This hollow link carries a robot's wrist. Its weight loads every joint behind it, so it should be light. Datum: elbow axis, z forward along the link, mm.

1. Root: a carrier with its face at z = 248, a 110 pilot bore 8 deep, and twelve M12 threads on a 144 circle. A gearbox behind it leaves access only from the front.
2. Front: the wrist reducer's flange at z = 815, pilot 200, 18 M8 on a 246 circle. The reducer reaches 55 back into the link.
3. Three nested shafts, 44.5 across in all, turn along the middle and must stay clean.
4. Users bolt equipment on top with M12 screws at z = 385, 492 and 599.
5. Peak bending 9.75 kN·m.
6. The link must enter a 400 mm round opening.
7. Coolant mist outside. We need 1,000 a year.

The ends need flanges of 252 and 270 mm, but the middle can be a tube 190 mm across. A sand casting in A356 gives that shape round one core with little to cut away, at little more than a third of iron's density.

The tube's wall is about 10 mm. At the thin section near the root, 192 mm outside and 172 inside, 9.75 kN·m makes 39 MPa.

The root screws go in from the front, so the bore stays 172 mm wide all the way to a 24 mm thick end wall. That wall has a faced ledge 169 mm across for a loose steel ring, 166 mm across and 6.35 mm thick, under the screw heads; bare heads would sink into the aluminium. A notch in the ring's rim, 22 mm wide and 6 mm deep, lets it pass the small bosses inside the tube. The front is bored 200 mm for the reducer's pilot.

At the root joint, coolant would creep between bare faces to the shafts. Both faces are therefore wiped free of oil, and the link's, at z = 248, is given liquid flange sealant before the link is bolted on, in an unbroken ring about 185 mm across, outside the screw holes. Whoever takes the link off must clean both faces and seal them afresh.

The three equipment threads are 18 mm deep and blind. A through hole would let coolant in to the shafts. Small bosses inside the tube leave over 4 mm of metal beyond the drill's point and stay well clear of the shafts.

The model, in CadQuery:

```python
"""Forearm."""

from math import radians, tan
import cadquery as cq

PLAY = 0.05
LEAD_IN = EDGE_BREAK = 0.5  # on seats, and on the cut edges that a hand meets
PITCH = {3: 0.5, 4: 0.7, 5: 0.8, 6: 1, 8: 1.25, 10: 1.5, 12: 1.75, 16: 2, 20: 2.5, 24: 3}
TAP_DRILL = {3: 2.5, 4: 3.3, 5: 4.2, 6: 5, 8: 6.8, 10: 8.5, 12: 10.2, 16: 14, 20: 17.5, 24: 21}
CLEAR = {3: 3.4, 4: 4.5, 5: 5.5, 6: 6.6, 8: 9, 10: 11, 12: 13.5, 16: 17.5, 20: 22}
NOSE_R = 126
J4_FACE = 815
J4_PILOT = 200
FOREARM_ROOT = 248  # this face gets a ring of liquid flange sealant at assembly
ROOT_LEDGE = 272
FOREARM_SKIN = [(55 - PLAY / 2, 242), (55 - PLAY / 2, FOREARM_ROOT), (NOSE_R, FOREARM_ROOT), (NOSE_R, 251),
                (107, 280), (101, 284), (101, 292), (105, 296), (105, 316), (101, 321), (101, 328), (96, 334), (95, 698), (102, 705), (102, 716), (109, 723), (109, 752),
                (114, 760), (117, 790), (135, 798), (135, J4_FACE)]
ROOT_BORE, LEDGE_R = 50, 84.5
FOREARM_ROOM = [(97, J4_FACE), (97, 745), (86, 700), (86, ROOT_LEDGE + 3), (LEDGE_R, ROOT_LEDGE + 3), (LEDGE_R, ROOT_LEDGE), (ROOT_BORE, ROOT_LEDGE), (ROOT_BORE, 242)]
FOREARM_BOSSES, FOREARM_BOSS = (385, 492, 599), (25, 110)
INNER_BOSS = (9, 78)
SINK_R, SINK_DEPTH = 16, 4


def turn(profile):
    """Revolves a section of (radius, z) points."""
    return cq.Workplane("XZ").polyline(profile).close().revolve(360, (0, 0, 0), (0, 1, 0))


def tapped_hole(d, depth, edge=0):
    """A tapped hole down from the origin, with its drill point and a chamfer at its mouth."""
    r, core = d / 2, TAP_DRILL[d] / 2
    deep = depth + 2 * PITCH[d]  # how deep the drill's full diameter goes
    mouth = [(r, -edge), (r + edge, 0)] if edge else [(r, 0)]
    return turn([(0, -deep - core * tan(radians(20))), (core, -deep), (core, -depth), (r, -depth), *mouth, (0, 0)]).val()


# The turned shell, with the seat for J4
pilot = cq.Workplane("XY", origin=(0, 0, J4_FACE)).circle(J4_PILOT / 2).extrude(-47)
broken_edges = [FOREARM_SKIN[0], FOREARM_SKIN[2], FOREARM_SKIN[-1], (J4_PILOT / 2, J4_FACE)]
part = (
    turn(FOREARM_SKIN + FOREARM_ROOM)
    .cut(pilot)
    .edges("%CIRCLE")
    .filter(lambda e: any(abs(e.radius() - r) < 1e-3 and abs(e.Center().z - z) < 1e-3 for r, z in broken_edges))
    .chamfer(EDGE_BREAK)
)

# Bosses on the +X side, each with a sunk seat in its face
boss_r, boss_x = FOREARM_BOSS
boss = turn([
    (0, INNER_BOSS[1]), INNER_BOSS, (INNER_BOSS[0] + 1, 88), (boss_r + 1, 88), FOREARM_BOSS,
    (SINK_R + EDGE_BREAK, boss_x), (SINK_R, boss_x - EDGE_BREAK), (SINK_R, boss_x - SINK_DEPTH), (0, boss_x - SINK_DEPTH),
]).rotate((0, 0, 0), (0, 1, 0), 90)
for z in FOREARM_BOSSES:
    part = part.union(boss.translate((0, 0, z)))

# Screw holes
root_holes = (
    cq.Workplane("XY", origin=(0, 0, FOREARM_ROOT))
    .polarArray(72, 15, 360, 12)
    .circle(CLEAR[12] / 2)
    .extrude(25)
)
case_tap = tapped_hole(8, 16)
case_holes = (
    cq.Workplane("XY", origin=(0, 0, J4_FACE))
    .polarArray(123, 0, 360, 18)
    .eachpoint(lambda loc: case_tap.moved(loc), True)
)
boss_tap = tapped_hole(12, 18, EDGE_BREAK)
boss_holes = (
    cq.Workplane("YZ", origin=(boss_x - SINK_DEPTH, 0, 0))
    .pushPoints([(0, z) for z in FOREARM_BOSSES])
    .eachpoint(lambda loc: boss_tap.moved(loc), True)
)

result = part.cut(root_holes).cut(case_holes).cut(boss_holes)
```
